- One sheet of a servo motor's stator core, 76.2 mm long. 217 a motor, 1.74 million a year.
- Datum: the axis, with 0° to the right.
- Rotor: eight poles, 51.6 mm across, 4,000 rpm, so the field alternates at 267 Hz.
- Coils: twelve, one every 30° from 0°, each 192 turns of wire 0.6 mm over its enamel, laid by a 1.5 mm needle from the bore. Insulation 0.5 mm thick lines the slots.
- Housing: aluminium bore of 104 mm JS7, which must grip the core up to 125 °C, when it has outgrown the steel by 0.125 mm.
- Pin in the housing: 4 mm, standing 1.15 mm into the bore at 270°.
- End caps: three pegs of 1.6 mm on a 98.6 circle at 0°, 120° and 240°; their pitch scatters by 0.25 mm.
- Peak torque on the whole core: 20.3 Nm.

At 267 Hz eddy loss matters, and it falls with thickness squared: 0.35 mm sheet has half that of 0.5 mm. M270-35A is stamped in a progressive die, the only sensible way to over a million sheets.

The outside is 104.2 ±0.05 mm, so about 0.2 mm of interference holds the core and 0.075 stays when hot. The bore of 53 mm leaves 0.7 mm to the rotor.

Teeth are parallel, 7.5 mm wide, so that the coils lie straight. Each tooth's flux splits in two behind it, and the 4.7 mm yoke is more than half a tooth. The slot mouth is 2.5 mm, which passes the needle.

Peg holes of 2 mm give the pegs 0.4 mm of play for the scatter. They and the 4.2 mm notch for the pin sit behind teeth, where the yoke carries least. The peg holes also pilot the strip.

CAD program (build123d, mm):

```python
"""Stator lamination."""

from math import cos, radians, sin
from build123d import *

STATOR_SEAT_D = 104
LAMINATION_T = 0.35
SHRINK_FIT = 0.2  # the housing goes on at 180 C, and is still 0.075 tight at 125 C
NOTCH_W = 4.2
NOTCH_DEPTH = 1.5
STATOR_BORE, TEETH, TOOTH_W = 53, 12, 7.5
TOOTH_ANGLE = 360 / TEETH
SLOT_IN, SLOT_MOUTH, SLOT_R = 28, 2.5, 0.8  # measured along a tooth
SLOT_FLOOR, FLOOR_ARC = 47.4, 18  # radius and angle of the round floor
PEG_CIRCLE = 98.6
PEG_HOLE = 2
PEGS = 3


def polar(radius, angle):
    return radius * cos(radians(angle)), radius * sin(radians(angle))


def turned(point, angle):
    (x, y), (c, s) = point, polar(1, angle)
    return x * c - y * s, x * s + y * c


def corners_at(sketch, points):
    return [v for v in sketch.vertices() if any(abs(v.X - x) + abs(v.Y - y) < 0.01 for x, y in points)]


def rounded_outline(corners):
    """A closed outline of (x, y, radius) corners."""
    with BuildSketch() as outline:
        Polygon(*[(x, y) for x, y, _ in corners], align=None)
        for radius in sorted({r for _, _, r in corners if r}):
            fillet(corners_at(outline, [(x, y) for x, y, r in corners if r == radius]), radius)
    return outline.sketch


def from_tooth(along, across):
    """A point of the slot about the x axis, measured from the centre line of the tooth above it."""
    return turned((along, -across), TOOTH_ANGLE / 2)


def slot_side(inset):
    """A slot's corners as (x, y, radius), so far inside its wall: behind the tooth's tip, at its root, and the crown of the floor."""
    across, floor, (c, s) = TOOTH_W / 2 + inset, SLOT_FLOOR - inset, polar(1, (TOOTH_ANGLE - FLOOR_ARC) / 2)
    return [(*from_tooth(SLOT_IN + inset, across), SLOT_R - inset), (*from_tooth((floor - across * s) / c, across), SLOT_R - inset),
            (floor / cos(radians(FLOOR_ARC / 2)), 0, floor)]


def both_sides(side):
    """Corners that end on the x axis, followed by their mirror images."""
    return side + [(x, -y, r) for x, y, r in side[-2::-1]]


def slot_outline():
    c, s = polar(1, TOOTH_ANGLE / 2)
    tip = (SLOT_IN * s - SLOT_MOUTH / 2) / c
    return both_sides([(STATOR_BORE / 2 - 2, SLOT_MOUTH / 2, 0), (*from_tooth(SLOT_IN, tip), 0.3), *slot_side(0)])


def notch_outline():
    floor, beyond = NOTCH_DEPTH - STATOR_SEAT_D / 2, -STATOR_SEAT_D / 2 - 0.5
    return [(-NOTCH_W / 2, beyond, 0), (NOTCH_W / 2, beyond, 0), (NOTCH_W / 2, floor, 0.3), (-NOTCH_W / 2, floor, 0.3)]


with BuildPart() as lamination:
    with BuildSketch():
        Circle((STATOR_SEAT_D + SHRINK_FIT) / 2)
        Circle(STATOR_BORE / 2, mode=Mode.SUBTRACT)
        with PolarLocations(0, TEETH, TOOTH_ANGLE / 2):
            add(rounded_outline(slot_outline()), mode=Mode.SUBTRACT)
        with PolarLocations(PEG_CIRCLE / 2, PEGS):
            Circle(PEG_HOLE / 2, mode=Mode.SUBTRACT)
        add(rounded_outline(notch_outline()), mode=Mode.SUBTRACT)
    extrude(amount=LAMINATION_T)

result = lamination.part
```
